This arm keeps a server rail's middle member drawn out while a server is fed in, and lets it close once the inner member has returned. It turns under the member's 1 mm web on a rivet with a 5 mm shoulder, 1.45 mm long; from that pivot, with x across and y to the rear, a spring of about 5 N pushes forward at x -9.5 from a seat at y 13.5, the returning inner flange has its inner face at x -16.6, and a window in the web spans x -2.8 to 3.3 and y 22 to 31.9. The fixed member's tab, x -11 to -1, has its front face at y 32 and hangs to 0.3 mm above the web, with 1.9 mm of free height there; it may be pushed against with 200 N, and 200,000 arms are needed a year.

Pushing 200 N through a small contact calls for strong sheet, so the arm is stamped from 1.2 mm S355, with its lug bent up in the die, then tumbled and zinc plated.

The lug rises 1.5 mm above the web and overlaps the tab by 1.2 mm. It stands within 20 degrees of edge-on to the push, 7 mm long, so it bends very little. With the flange against the arm's nose, the lug passes 0.8 mm beside the tab. When the flange leaves, the spring turns the arm 4 degrees and the lug's end moves 2.2 mm, fully in front of the tab.

The shoulder leaves 0.25 mm of play, which would let the lug dip. A tail reaching 20 mm forward of the pivot bears on the web and limits the dip to about 0.4 mm, so 0.8 mm of overlap remains. The lug's slant of 16 degrees and the swing of 4 bring one corner of its end to the tab first. At the 355 MPa yield of S355 this corner flattens until 200 / 355 = 0.56 mm² bears, a strip 0.7 mm wide over the 0.8 mm of overlap. That takes about 0.2 mm off the corner, and the lug then holds. A small tang centres the spring.

The model, in OpenSCAD:

```openscad
/* Lock arm, as it lies with the flange against its nose.

x runs from the rail's middle, so the pivot is at x 5; y runs from the pivot, whose place along the rail is 584.
The underside of the web is at z 6.1. */

$fn = 96;
eps = 0.01;

T = 1;
SLIDE_W = 40;
RACE = 1.53;
WRAP = 30;
OUTER_BALL_Z = 2.35;
INNER_BALL_Z = 4.7;
GROOVE_Z = 6.6;
SLOPE = tan(WRAP);
APEX = (RACE + T / 2) / cos(WRAP);
OUTER_BALL_X = SLIDE_W / 2 - T - RACE;
INNER_BALL_X = OUTER_BALL_X - 2 * APEX + (INNER_BALL_Z - OUTER_BALL_Z) * SLOPE;
SHOULDER_RIVET = [7, 1.6, 5, 1.45, T];  // head and its height, shoulder and its height, grip
ARM_T = 1.2;
ARM_BEND = 1;
ARM_PIVOT = [5, 584];
ARM_TAIL = 20;  // bears on the web and keeps the lug up
GROOVE_UNDER = GROOVE_Z - T / 2;
ARM_Z = GROOVE_UNDER - SHOULDER_RIVET[3] / 2;
LUG_AT = [5.4, 31];
LUG_SLANT = 16;
LUG_L = 7;
LUG_ROOT = 2.6;
LUG_TOP = 8.6;
SPRING_X = -4.5;
SPRING_Y = 2.5;
TANG = 0.9;
CAM_X = INNER_BALL_X - RACE - T;
PIVOT_HOLE = SHOULDER_RIVET[2] + 0.2;

// A point of the arm, measured square to its lug and along it from the lug's rear end.
function on_lug(out, forward) =
    LUG_AT + out * [cos(LUG_SLANT), sin(LUG_SLANT)]
           + forward * [sin(LUG_SLANT), -cos(LUG_SLANT)];

// Corners as [x, y] or, rounded, [x, y, radius].
ARM = [
    on_lug(-LUG_ROOT, 0), [-CAM_X, 32, 1.5], [-CAM_X, 29, 2], [-7, 19, 1], [-1, 19, 1], [-1, SPRING_Y, 0.6],
    [SPRING_X + TANG, SPRING_Y], [SPRING_X + TANG, SPRING_Y + 3, 0.6], [SPRING_X - TANG, SPRING_Y + 3, 0.6],
    [SPRING_X - TANG, SPRING_Y], [-8.5, SPRING_Y, 0.6], [-8.5, -2, 1], [0, -5, 4], [2, -ARM_TAIL, 2], [8, -ARM_TAIL, 2],
    [9.5, -5, 4], [9.5, 5, 4], on_lug(-LUG_ROOT, LUG_L)
];

half = ARM_T / 2;
bend_x = -half - ARM_BEND;
bend_z = ARM_Z + half + ARM_BEND;

function xy(p) = [p[0], p[1]];
function unit(v) = v / norm(v);

function arc(centre, r, from, sweep) =
    let (steps = max(2, ceil($fn * abs(sweep) / 360)))
    [for (i = [0:steps]) let (a = from + sweep * i / steps) centre + r * [cos(a), sin(a)]];

// The arc of radius r that rounds corner p between its neighbours.
function fillet(before, p, after, r) =
    let (
        u = unit(before - p),
        v = unit(after - p),
        angle = acos(u * v),
        centre = p + unit(u + v) * r / sin(angle / 2),
        start = p + u * r / tan(angle / 2) - centre,
        turn = cross(v, u) > 0 ? 1 : -1
    )
    arc(centre, r, atan2(start[1], start[0]), turn * (180 - angle));

module outline(corners) {
    n = len(corners);
    polygon([
        for (i = [0:n - 1])
            let (c = corners[i])
            each len(c) == 3
                ? fillet(xy(corners[(i + n - 1) % n]), xy(c), xy(corners[(i + 1) % n]), c[2])
                : [c]
    ]);
}

module arm() {
    translate([0, 0, ARM_Z - half])
        linear_extrude(ARM_T)
            difference() {
                outline(ARM);
                translate([ARM_PIVOT[0], 0])
                    circle(d = PIVOT_HOLE);
            }
}

module lug() {
    translate([LUG_AT[0], LUG_AT[1], 0])
        rotate([0, 0, LUG_SLANT])
            rotate([90, 0, 0])
                linear_extrude(LUG_L)
                    polygon(concat(
                        [[-LUG_ROOT - eps, ARM_Z - half]],
                        arc([bend_x, bend_z], ARM_BEND + ARM_T, -90, 90),
                        [[half, LUG_TOP], [-half, LUG_TOP]],
                        arc([bend_x, bend_z], ARM_BEND, 0, -90),
                        [[-LUG_ROOT - eps, ARM_Z + half]]
                    ));
}

union() {
    arm();
    lug();
}
```
